The baskets of an eyewear wash line have a central column that carries two tiers of pegs for the work. Measured from the basket's underside, the column stands on a sheet-metal hub at 47 mm and ends under a 5 mm thick carrying bar at 224 mm. The hub has a 12 mm drain hole on the axis. Two peg discs, 52 mm across and 2 mm thick, sit round the column at 81 and 172 mm; their centre holes will be cut to suit it. A filled basket weighs up to 8 kg, and when it spins at 690 rpm with a peg left empty, each disc can pull sideways with 25 N. It goes through hot detergent, rinse and warm air, and must not hold water. With four baskets a machine, 160 are needed a year.

The column has to weld to thin sheet at its foot and to a 5 mm bar at its top, and drain, which points to stainless tube. I take 304 round tube, 20 mm outside with a 2 mm wall, sawn square to 177 mm.

Strength hardly matters. With 25 N at each disc the bending moment is about 1.2 N m, and 1,170 / 464 = 2.5 MPa. The diameter gives the discs a weld 63 mm long round their holes, and still leaves 16 mm of disc outside it.

The bore is 16 mm. It stands over the hub's 12 mm hole, so water runs out below. The 5 mm bar covers only a strip of the upper end, so air and rinse water get in on both sides of it.

The part in CadQuery (millimetres):

```python
"""Centre tube."""

import cadquery as cq

TUBE_WALL = 2
BASKET_T = 2
BAIL_Z = 248
BAIL_BAR = 24
HUB_H = 45
CENTRE_TUBE = 20


def sleeve(outside, inside, z0, z1):
    return (
        cq.Workplane("XY", origin=(0, 0, z0))
        .circle(outside / 2)
        .circle(inside / 2)
        .extrude(z1 - z0)
    )


CENTRE_TUBE_Z = (BASKET_T + HUB_H, BAIL_Z - BAIL_BAR)

result = sleeve(CENTRE_TUBE, CENTRE_TUBE - 2 * TUBE_WALL, *CENTRE_TUBE_Z)
```
